- Covers the crown of a pool robot's shell, between two hinged lids.
- Datum: robot's centre at floor level; x across, y along, z up. The body's surface is a dome with its crown at z 291, radius 520 mm across and 235 mm along.
- Shell: a bed 2.8 mm under that surface, ending at x ±145.9. Four cups of 7.8 mm bore at (±110, ±30), floor at z 263.3, each with a 3.5 x 13 screw from below through 2.6 mm. Six slots, 13.3 x 2.5 mm, at x 0 and ±22, y ±51.7.
- Lids: hinge axes at y ±73.5, z 273; their edges sweep an 8.8 mm radius. An open lid leans on the panel's long edge. 20 N at its far end, 167 mm out, becomes about 300 N here.
- A removable centre cover, 136 x 100 mm, corners 3 mm.
- Two trim strips to x ±139, between y ±48 and ±60, on 2.7 mm pegs at x ±45 and ±125, y ±56. Beside the centre cover, within x ±69, their inner edges lie at y ±52.2.
- Full sun and pool water; 20,000 a year.

The bed fixes the thickness: a 2.8 mm skin lies flush with the dome. It is moulded in ASA, which keeps its colour outdoors.

The panel is 291 x 129 mm. Its long edges at y ±64.5 stay just outside the sweep of the lids and still catch an open lid.

The 300 N from that lid would otherwise reach the screw bosses sideways. Six tabs under the panel, about 13 x 2.3 mm, enter the shell's slots with 0.1 mm of play and take it. The lid touches the edge near its middle, and the slender frame round the opening passes little on to the far tabs, so the nearest tab is reckoned alone: 300 / (13 x 2.3) = 10 MPa in shear. Pushed halfway down its 2.6 mm, it bends with 300 x 1.3 / (13 x 2.3² / 6) = 34 MPa, under the 45 MPa or so at which ASA yields when cool; in hot sun, at 60 °C, it yields at about 30 MPa and that margin is gone: this tab alone gives at 300 x 30 / 34 = 265 N, and its two neighbours, 22 mm to each side, must take the other 35 N.

Four bosses of 7.2 mm reach to the floors of the cups. Their cored holes are 11.5 mm deep for the 10.4 mm of screw that enters, and no screw shows on top.

The opening leaves 0.4 mm round the centre cover. Beds 1.1 mm deep with 3 mm holes take the trim strips.

The model, in CadQuery:

```python
"""Top panel."""

import math
import cadquery as cq

WALL = 2.6  # shells
DRAFT, SLIGHT = 0.7, 0.55  # of bosses, ribs and deep walls, and of pins and journals, in degrees
SEAM = 0.4  # gap between two shells
PILOT = {2.9: 2.4, 3.5: 2.9, 4.2: 3.4}  # cored holes for thread-forming screws, at the mouth
BOSS = {2.9: 6.2, 3.5: 7.2, 4.2: 8.6}
CROWN_Z, DOME_RX, DOME_RY = 291, 520, 235
PANEL_X = 145.5
PANEL_Y = 64.5
PANEL_T = 2.8
GRILLE_EDGE = (68, 50, 3)  # half sizes and corner radius of the cover that the grille is in
PANEL_TABS, PANEL_TAB = (-22, 0, 22), (6.5, 1.1)  # they pass the thrust of an open lid to the shell
PANEL_SCREWS = [(sx * 110, sy * 30) for sx in (1, -1) for sy in (1, -1)]
STRIP_X, STRIP_OUT, STRIP_IN, STRIP_WAIST, STRIP_BED = 139, -60, -48, -52.2, 1.1
STRIP_PEGS = [(x, -56) for x in (-125, -45, 45, 125)]


def tan(degrees):
    return math.tan(math.radians(degrees))


def polar(r, degrees):
    return r * math.cos(math.radians(degrees)), r * math.sin(math.radians(degrees))


def block(u, v, radius, start, end):
    """An upright block with rounded corners, from its half sizes."""
    return cq.Workplane("XY", origin=(0, 0, start)).rect(2 * u, 2 * v).extrude(end - start).edges("|Z").fillet(radius)


def uprights(d, points, start, end, draft):
    """Round bosses or bores of diameter d at start; they narrow by the draft on their way."""
    height = end - start
    cone = cq.Solid.makeCone(d / 2, d / 2 - height * tan(draft), height, cq.Vector(0, 0, start))
    return cq.Workplane("XY").pushPoints(points).eachpoint(lambda loc: cone.moved(loc))


def both_ends(tool):
    """The tool at the front and at the rear."""
    return tool.union(tool.rotate((0, 0, 0), (0, 0, 1), 180))


def dome(inset=0.0):
    axis = cq.Vector(0, 0, CROWN_Z - DOME_RX), cq.Vector(0, 1, CROWN_Z - DOME_RX)
    r, z, reach = DOME_RY - inset, CROWN_Z - DOME_RY, 68
    rise, y = polar(r, reach)
    crown = cq.Edge.makeBezier([cq.Vector(0, -y, z + rise), cq.Vector(0, 0, z + r * r / rise), cq.Vector(0, y, z + rise)])
    crown._geomAdaptor().Bezier().SetWeight(2, rise / r)  # a true arc
    sides = cq.Wire.makePolygon(
        [cq.Vector(0, y, z + rise), cq.Vector(0, y, -inset), cq.Vector(0, -y, -inset), cq.Vector(0, -y, z + rise)]
    )
    section = cq.Face.makeFromWires(cq.Wire.assembleEdges([crown, *sides.Edges()]))
    return cq.Workplane(obj=cq.Solid.revolve(section.rotate(*axis, -45 - inset), 90 + 2 * inset, *axis))


def dome_z(x, y):
    return CROWN_Z - DOME_RX + math.sqrt((DOME_RX - DOME_RY + math.sqrt(DOME_RY ** 2 - y * y)) ** 2 - x * x)


CUP_Z = dome_z(*PANEL_SCREWS[0]) - 14  # where the top panel's bosses end


def panel_tabs():
    u, v = PANEL_TAB[0] + 0.1, PANEL_TAB[1] + 0.1
    narrowing = 20 * tan(SLIGHT)
    tab = (
        cq.Workplane("XY", origin=(0, 0, 270))
        .rect(2 * (u - narrowing), 2 * (v - narrowing))
        .workplane(offset=20)
        .rect(2 * u, 2 * v)
        .loft(ruled=True)
        .val()
    )
    y = GRILLE_EDGE[1] + SEAM + PANEL_TAB[1] + 0.2
    points = [(x, side * y) for side in (-1, 1) for x in PANEL_TABS]
    return cq.Workplane("XY").pushPoints(points).eachpoint(lambda loc: tab.moved(loc))


def strip_plan():
    """It is narrower beside the grille's cover."""
    x = GRILLE_EDGE[0]
    shift = SEAM * math.tan(math.atan2(STRIP_IN - STRIP_WAIST, 5) / 2)
    half = [
        (STRIP_X + SEAM, STRIP_OUT - SEAM),
        (STRIP_X + SEAM, STRIP_IN + SEAM),
        (x + 6 - shift, STRIP_IN + SEAM),
        (x + 1 - shift, STRIP_WAIST + SEAM),
    ]
    return (
        cq.Workplane("XY", origin=(0, 0, 240))
        .polyline(half + [(-px, py) for px, py in reversed(half)])
        .close()
        .extrude(60)
        .edges("|Z and (>X or <X)")
        .fillet(2 + SEAM)
    )


strips = both_ends(strip_plan().cut(dome(STRIP_BED)))
pegs = both_ends(cq.Workplane("XY", origin=(0, 0, 250)).pushPoints(STRIP_PEGS).circle(1.5).extrude(45))

panel = (
    block(PANEL_X, PANEL_Y, 2, 240, 300)
    .intersect(dome())
    .cut(dome(PANEL_T))
    .cut(strips)
    .cut(pegs)
    .union(uprights(BOSS[3.5], PANEL_SCREWS, CUP_Z, 295, -DRAFT).intersect(dome(1.5)))
    .cut(uprights(PILOT[3.5], PANEL_SCREWS, CUP_Z, CUP_Z + 11.5, SLIGHT))
    .union(panel_tabs().intersect(dome(2)).cut(dome(PANEL_T + WALL)))
    .cut(block(*[size + SEAM for size in GRILLE_EDGE], 270, 300))
)

result = panel
```
